Lower tool of a press brake, set end to end in a row under the punch. Sizes in mm: y from the bend line, z up from the die seat.
- Air-bend mild steel up to 7 thick (450 N/mm²) to 90 degrees, allowing for springback. The press gives at most 3.2 MN over 4,000, or 0.8 kN per mm.
- Seat: flat lands at z 0 on both sides of a slot for a tang 13 wide and 20 high. A bar nips the tang.
- The plate lies at z 110.
- The punch has a tip of 86 degrees with a radius of 2.
- Behind, the gauge's fingers come as near as y 50, from z 53 up.
- One person lifts the dies in and out by hand.
- The plate slides over the edges under load, often with mill scale.
- 180 pieces a year.

The opening follows from the press force. At 50 mm, 7 mm plate needs (1 + 4 × 7 / 50) × 450 × 7² / 50 = 0.69 kN per mm. At 40 mm it would need 0.94, more than the 0.8 available. The vee has 86 degrees, so the plate can be bent 4 degrees past the right angle and spring back.

The body is 70 wide, which leaves 15 mm to the gauge's fingers. Beside the vee's root each wall is 35 thick. The plate spreads it with about 0.4 kN per mm, which gives 0.4 kN × 26 / (35² / 6) = 51 N/mm².

A length of 250 weighs about 13 kg, so one person can handle it.

42CrMo4 is milled from bar and the vee hardened against the sliding plate. Vee, top, shoulders, tang and ends are then ground, so that neighbouring dies line up. Round grooves between tang and shoulders give the wheel its run-out. The vee's edges have a radius of 5, so they don't score the plate.

CAD program (build123d, mm):

```python
"""Die."""

from functools import cache
from math import radians, sin, tan
from build123d import *

UP = (0, 0, 1)
RIGHT = (1, 0, 0)
SIDES = (-1, 1)  # front, back
CUT = Mode.SUBTRACT


def span(size, middle=0):
    """The two ends of a size about its middle."""
    return middle - size / 2, middle + size / 2


TOOL_L, TOOL_ANGLE = 250, 86
TANG_RELIEF, TANG_RELIEF_Y, TANG_RELIEF_Z = 4, 1.9, 0.5  # run-out for the wheel between tang and shoulder
DIE_TANG, DIE_TANG_H = 13, 20  # die tang 13
DIE_W, DIE_H, DIE_V, DIE_ROOT_R = 70, 110, 50, 2
DIE_WAIST, DIE_WAIST_ZS = 8, (24, 44)


def at(point, way=UP):
    """A place whose z axis points along way."""
    return Location(Plane(origin=point, z_dir=way))


def outline(corners):
    """A polygon of corners (u, v) or (u, v, radius)."""
    area = sum(a[0] * b[1] - b[0] * a[1] for a, b in zip(corners, [*corners[1:], corners[0]]))
    with BuildSketch() as shape:
        Polygon(*[c[:2] for c in corners[::1 if area > 0 else -1]], align=None)
        for u, v, radius in (c for c in corners if len(c) == 3 and c[2]):
            fillet(shape.vertices().sort_by_distance((u, v, 0))[0], radius)
    return shape.sketch


def prism(axis, corners, ends, mode=Mode.ADD):
    """An outline extruded along X (corners in y, z), Y (x, z) or Z (x, y)."""
    plane = {"X": Plane.YZ.offset(min(ends)), "Y": Plane.XZ.offset(-max(ends)), "Z": Plane.XY.offset(min(ends))}[axis]
    extrude(plane * outline(corners), abs(ends[1] - ends[0]), dir=plane.z_dir, mode=mode)


def boss(points, way, diameter, length, mode=Mode.ADD):
    """Cylinders that start at the points and run along way."""
    with Locations(*[at(point, way) for point in points]):
        Cylinder(diameter / 2, length, align=(Align.CENTER, Align.CENTER, Align.MIN), mode=mode)


def drill(points, way, diameter, depth):
    """Holes; tapped ones are drawn at their major diameter."""
    boss(points, way, diameter, depth, CUT)


def mirrored(half):
    """The corners of an outline that is symmetric about u = 0."""
    return [*half, *[(-c[0], *c[1:]) for c in half[::-1] if c[0]]]


def tang_reliefs(tang, toward, length):
    """Round grooves, cut at 45 degrees into the shoulders at z = 0; the tang points up or down."""
    slant = TANG_RELIEF / 2 * sin(radians(45))
    for s in SIDES:
        y, z = s * (tang / 2 + TANG_RELIEF_Y), toward * TANG_RELIEF_Z
        drill([(-length / 2, y, z)], RIGHT, TANG_RELIEF, length)
        prism("X", [(y, z), (y + s * slant, z - toward * slant), (y + 2 * s * slant, z)], span(length), CUT)


@cache
def make_die():
    half, depth = DIE_W / 2, DIE_V / 2 / tan(radians(TOOL_ANGLE / 2))
    low, high = DIE_WAIST_ZS
    with BuildPart() as die:
        prism("X", mirrored([(DIE_TANG / 2, -DIE_TANG_H), (DIE_TANG / 2, 0), (half, 0), (half, low - DIE_WAIST), (half - DIE_WAIST, low),
                             (half - DIE_WAIST, high), (half, high + DIE_WAIST), (half, DIE_H, 2), (DIE_V / 2, DIE_H, 5), (0, DIE_H - depth, DIE_ROOT_R)]), span(TOOL_L))
        tang_reliefs(DIE_TANG, -1, TOOL_L)
    return die.part


result = make_die()
```
